- What it does: one of four supports under a 55 g toy quadcopter, for soft landings on tables and wooden floors without scratches or sliding.
- Where it sits: on the flat underside of a motor pod, a round face of about 7.6 mm in painted ABS. The four faces are level, on a 65 mm square.
- Ground clearance: the belly hangs 4 mm higher than these faces, and wants at least 6 mm above the floor.
- Load: 0.14 N at rest, and 7.5 N when someone presses on the aircraft.
- Surroundings: dust and grass, dry, 0 to 40 °C.
- Quantity: 200,000 a year.

A light aircraft on hard floors needs something soft and grippy, with almost no mass. Foam rubber sheet with an adhesive back gives all three, and a steel-rule die cuts many discs at a stroke.

The disc is 7.5 mm across, about flush with the 7.6 mm face, so grass finds little edge to peel. At 3 mm thick it lifts the belly to 7 mm above the floor.

Its area is 44 mm². At rest the pressure is 0.14 / 44 = 0.003 MPa, which hardly marks the foam. Under a hand it rises to 7.5 / 44 = 0.17 MPa. The foam may then flatten, but the belly still hangs 4 mm clear. How well the adhesive holds on the paint is to be tested.

The model, in FreeCAD:

```python
"""Foot. z = 0 is the floor; the top, at z = 3, sticks to the motor pod's underside."""

import FreeCAD as App
import Part
from FreeCAD import Vector

FOOT_D, FOOT_H = 7.5, 3

foot = Part.makeCylinder(FOOT_D / 2, FOOT_H)

result = foot
Part.show(result)
```
